In a valve actuator, a turning bronze nut with 24 mm of Tr14 × 3 thread raises and lowers this spindle, which itself must not turn. Take the top of the valve stem as zero, with the valve low. There the spindle's end presses on the stem, inside a coupler with a 10 mm bore that ends at 13 mm and has a 4 mm cross hole at 5 mm for a spring pin; the coupler slides on columns and takes the torque. The nut reaches from 81 to 119.5 mm, its thread at the lower end, and has a 15 mm bore above the thread. Working travel is 30 mm upward. When the actuator runs off the valve, the spindle must stop itself 5 mm beyond each end of that travel, and it has to be fitted through the nut from below. It carries 4,500 N at most, both ways, in grease. Quantity: 3,000 a year.

I turn the spindle from 303 stainless bar, which cuts a clean thread. It is 133 mm long.

The thread runs from 52 to 117 mm. With the valve raised, 23 of the nut's 24 mm are engaged, or 7.7 turns, and 4,500 N press on the flanks with about 10 N/mm².

The stops need no extra housing. Below the thread the shank is 16 mm across, too thick for the nut, and its shoulder at 46 mm meets the nut's underside after 35 mm of rise. At the top, a 4 mm cross hole at 126.5 mm takes a pin that meets the nut's upper face 5 mm below the low position. The upper end is only 9.96 mm across, so it passes up through the nut before the pin goes in.

The lower spigot has the same diameter and fits the coupler. At its pin hole about 39 mm² remain, which gives 115 N/mm² at full pull.

CAD program (CadQuery, mm):

```python
"""Spindle. Tr14x3. Its shank and its stop pin meet the nut 40 apart, 5 beyond each seat; pinned in the coupler, its end bears on the stem."""

import cadquery as cq

STROKE = 30
STEM_D = 10
STEM_TOP = 338
COUPLER_Z = 323
COUPLER_H = 28
CROSS_PIN = 4
CROSS_PIN_Z = 343
BASE_Z = 446
BEARING_W = 12
NUT_COLLAR = 2.5
SHIM_T = 0.5
HOUSING_H = 2 * BEARING_W + NUT_COLLAR + SHIM_T
OUTPUT_W = 7
OUTPUT_Z = 4.5
RUN = 0.04
SPINDLE_D, LEAD, SHANK_D, SPINDLE_TOP, SPINDLE_THREAD_L, OVERRUN = 14, 3, 16, 471, 65, 5
CAP_Z = BASE_Z - HOUSING_H


def turned(points):
    """The solid of revolution about z of a profile (radius, z)."""
    return cq.Workplane("XZ").polyline(points).close().revolve(360, (0, 0, 0), (0, 1, 0))


NUT_SHOULDER = HOUSING_H + OUTPUT_Z
NUT_L = NUT_SHOULDER + OUTPUT_W
SPINDLE_L, SPIGOT_L = SPINDLE_TOP - STEM_TOP, COUPLER_Z + COUPLER_H - STEM_TOP
SPINDLE_RELIEF = (SPINDLE_D / 2 - 1.8, 2 * LEAD)
SHANK_TOP = CAP_Z - STROKE - OVERRUN - STEM_TOP
SPINDLE_THREAD = (SHANK_TOP + SPINDLE_RELIEF[1], SHANK_TOP + SPINDLE_RELIEF[1] + SPINDLE_THREAD_L)
STOP_PIN_Z = CAP_Z + NUT_L + OVERRUN + CROSS_PIN / 2

r, spigot, shank, relief, (start, end) = SPINDLE_D / 2, (STEM_D - RUN) / 2, SHANK_D / 2, SPINDLE_RELIEF[0], SPINDLE_THREAD
spindle = turned([(0, 0), (spigot - 0.5, 0), (spigot, 0.5), (spigot, SPIGOT_L), (shank, SPIGOT_L), (shank, SHANK_TOP), (relief, SHANK_TOP), (relief, start),
                  (r, start), (r, end - 2), (spigot, end), (spigot, SPINDLE_L - 0.5), (spigot - 0.5, SPINDLE_L), (0, SPINDLE_L)])
pin_holes = (
    cq.Workplane("YZ")
    .pushPoints([(0, z - STEM_TOP) for z in (CROSS_PIN_Z, STOP_PIN_Z)])
    .circle(CROSS_PIN / 2)
    .extrude(SHANK_D, both=True)
)

result = spindle.cut(pin_holes)
```
